The back plate of a clamp is 12.7 mm thick and 276 mm high, and projects 115 mm sideways past the cylinder that supports its front. A moving jaw slides 3 mm in front of that free part, so a 500 N knock on the plate's upper outer corner should spring it by less than 0.1 mm. On the rear face, with the tilt axis's centre as datum, a round flange of 87.5 mm radius is in the way, and the head of a screw 28 mm toward the supported side and 99 mm up has a radius of 9 mm. Sixty clamps are built a year.

Only the strip above the flange is free, so that is where I add thickness. Taken alone as a cantilever, the plate's top 46 mm would spring 0.15 mm under 500 N at 115 mm. With a 6.35 mm strip welded behind it, and the two acting as one, the thickness becomes 19 mm and the spring drops to about 0.05 mm.

The strip is a laser-cut rectangle of S235, 127 × 46 mm. Stiffness is the aim, and a stronger steel would be no stiffer.

It starts 92 mm above the centre, 4.5 mm clear of the flange, and ends level with the plate's top edge. Sideways it runs from the free edge to 12 mm past the centre. It therefore overlaps the part backed by the cylinder, and stops 7 mm short of the screw's head.

CAD program (CadQuery, mm):

```python
"""Stiffener."""

import cadquery as cq

T6 = 6.35
CLAMP_H = 276
BACK_Y = (-115, 230)
STIFFENER = (12, 92)


def panel(x0, x1, y0, y1, thickness, r=2):
    return (
        cq.Workplane("XY")
        .box(x1 - x0, y1 - y0, thickness, centered=False)
        .edges("|Z")
        .fillet(r)
        .translate((x0, y0, 0))
    )


result = panel(BACK_Y[0], STIFFENER[0], STIFFENER[1], CLAMP_H / 2, T6)
```
